- Purpose: keep hosed water out where a round lead enters a plastic cap on a motor.
- Datum: the motor's flat top; y = 0 is the cap's outer front face, and y runs inward.
- Lead: PVC jacket, 6.5 mm thick, axis 5.2 mm above the top.
- The cap is lowered over the lead from above. Its front wall, 1.5 mm thick, has an arch of 4.25 mm radius about the lead's axis, with nearly straight sides that widen to 8.9 mm at the base.
- Below, a rubber gasket closes the arch at 0.8 mm height.
- Behind the wall is a space about 15 mm wide, up to a rib at y 3.8.
- A metal sleeve of 7.5 mm diameter on the lead begins at y 2.9.
- Handling tugs the lead both ways; the seal must not creep out.
- -20 to 40 °C air, with a warm housing. 30,000 a year.

The cap comes down from above, so the seal takes the arch's own shape: flat below, round on top. Lowering the cap then squeezes it on every side.

Its radius is 4.5 mm in an arch of 4.25 mm, and its bore is 6 mm on a 6.5 mm jacket. With 1.5 mm of rubber between, both faces stay pressed together. The flat foot rests on the gasket, which closes the last side.

Two ears, 12 mm across, lie behind the cap's wall and end at y 3.7, just before the rib. They cannot pass the arch, and the rib keeps them from going inward, so a tug on the lead leaves the grommet in place. Between the ears the body stops at y 2.8, clear of the metal sleeve.

A nose stands 1 mm out of the cap and supports the jacket where it bends. NBR is compression moulded along the lead's axis.

CAD program (build123d, mm):

```python
"""Power grommet."""

import math
from build123d import *

CAP_H = 11
CAP_WALL = 1.5
GASKET_GAP = 0.8
GROMMET_R, GROMMET_NOSE, LEAD_H = 4.3, 1, 5.2
GROMMET_L, GROMMET_EARS, EARS_END, GROMMET_SQUEEZE = 2.8, 12, 3.7, 0.2
GROMMET_BORE = (6, 4.5)


def lean(depth, angle):
    """What a draft of that angle comes to over a depth."""
    return depth * math.tan(math.radians(angle))


def arch(r):
    """An opening for the lead, and the grommet's section."""
    with BuildSketch(Plane.XZ, mode=Mode.PRIVATE) as section:
        with BuildLine():
            Polyline((-r, LEAD_H), (-r - 0.2, GASKET_GAP), (r + 0.2, GASKET_GAP), (r, LEAD_H))
            ThreePointArc((r, LEAD_H), (0, LEAD_H + r), (-r, LEAD_H))
        make_face()
    return section.sketch


bore = GROMMET_BORE[0]

ears = CAP_WALL + lean(LEAD_H, 2)
with BuildPart() as plug:
    extrude(arch(GROMMET_R + GROMMET_SQUEEZE).moved(Pos(0, -GROMMET_NOSE)), GROMMET_NOSE + GROMMET_L, dir=(0, 1, 0))
    chamfer([e for e in plug.faces().sort_by(Axis.Y)[0].edges() if e.center().Z > 1], 0.3)
    with Locations((0, ears, GASKET_GAP)):
        Box(GROMMET_EARS, EARS_END - ears, LEAD_H - GASKET_GAP, align=(Align.CENTER, Align.MIN, Align.MIN))
    with Locations((0, GROMMET_L)):
        Box(2 * GROMMET_R, EARS_END, CAP_H, align=(Align.CENTER, Align.MIN, Align.MIN), mode=Mode.SUBTRACT)  # room for the metal sleeve on the lead
    with Locations(Location((0, 0, LEAD_H), (90, 0, 0))):
        Cylinder(bore / 2, 4 * GROMMET_L, mode=Mode.SUBTRACT)

result = plug.part
```
